- Job: tighten a desk lamp's clamp against the underside of a desk 15 to 60 mm thick.
- It runs in an M8 x 1.25 thread through a lower jaw 16 mm deep. The jaw's upper face is 72.75 mm below the desk's top.
- On its upper end turns a steel cup: bore 5.3 mm, 2.5 mm thick at its seat. The cup's pressing face is 6 mm above that seat, and nothing may stand past it.
- A push-on washer for a 5 mm shaft, 1.25 mm high, keeps the cup on with 0.3 mm of float.
- It is turned by a loose-supplied steel pin, 5 mm thick and 60 mm long, which must stay in.
- Load: 3 Nm by hand, giving 2.4 kN of thrust.
- Dry rooms; 20,000 a year.

Thrust and cup decide the upper end. A 5 mm tip, 5.3 mm long, passes the cup and its washer and ends 0.7 mm below the pressing face. The 8 mm body forms a shoulder round it, which bears 2,400 / 28 = 85 MPa.

For a 15 mm desk the cup's seat lies 21 mm below the desk's top and the jaw's underside 88.75 mm, so at least 67.75 mm of thread is needed. I give it 73.5 mm, with a short runout to the head.

The head is 11 mm across and 11 mm long, which leaves 3 mm of steel on either side of the cross hole. That hole is 4.97 mm, so the 5 mm pin is a press fit.

Soft cold-heading steel C10C suits this shape, since every step grows toward the head. The blank is headed, the thread rolled, the cross hole drilled 4.8 mm and reamed to 4.97 mm, since a drill alone cuts too wide for the press fit, and the whole zinc plated.

CAD program (FreeCAD, mm):

```python
"""Clamp screw."""

import FreeCAD as App
import Part
from FreeCAD import Vector

SCREW_D, SCREW_PITCH, SCREW_L, RUNOUT = 8, 1.25, 75, 1.5  # M8
SCREW_HEAD = 11
TOMMY_HOLE = 4.97
TIP_D = 5
TIP_L = 5.3

core = (SCREW_D - 0.65 * SCREW_PITCH) / 2
profile = Part.makePolygon([
    Vector(0, 0, TIP_L),
    Vector(TIP_D / 2 - 0.5, 0, TIP_L),
    Vector(TIP_D / 2, 0, TIP_L - 0.5),
    Vector(TIP_D / 2, 0, 0),
    Vector(SCREW_D / 2, 0, 0),
    Vector(SCREW_D / 2, 0, -(SCREW_L - RUNOUT)),
    Vector(core, 0, -(SCREW_L - RUNOUT)),
    Vector(core, 0, -SCREW_L),
    Vector(SCREW_HEAD / 2, 0, -SCREW_L),
    Vector(SCREW_HEAD / 2, 0, -SCREW_L - SCREW_HEAD + 0.8),
    Vector(SCREW_HEAD / 2 - 0.8, 0, -SCREW_L - SCREW_HEAD),
    Vector(0, 0, -SCREW_L - SCREW_HEAD),
    Vector(0, 0, TIP_L),
])
screw = Part.Face(profile).revolve(Vector(0, 0, 0), Vector(0, 0, 1), 360)

head_centre = Vector(0, 0, -SCREW_L - SCREW_HEAD / 2)
tommy_hole = [
    Part.makeCylinder(TOMMY_HOLE / 2, (SCREW_HEAD + 1) / 2, head_centre, Vector(side, 0, 0))
    for side in (1, -1)
]

result = screw.cut(tommy_hole[0]).cut(tommy_hole[1])
Part.show(result)
```
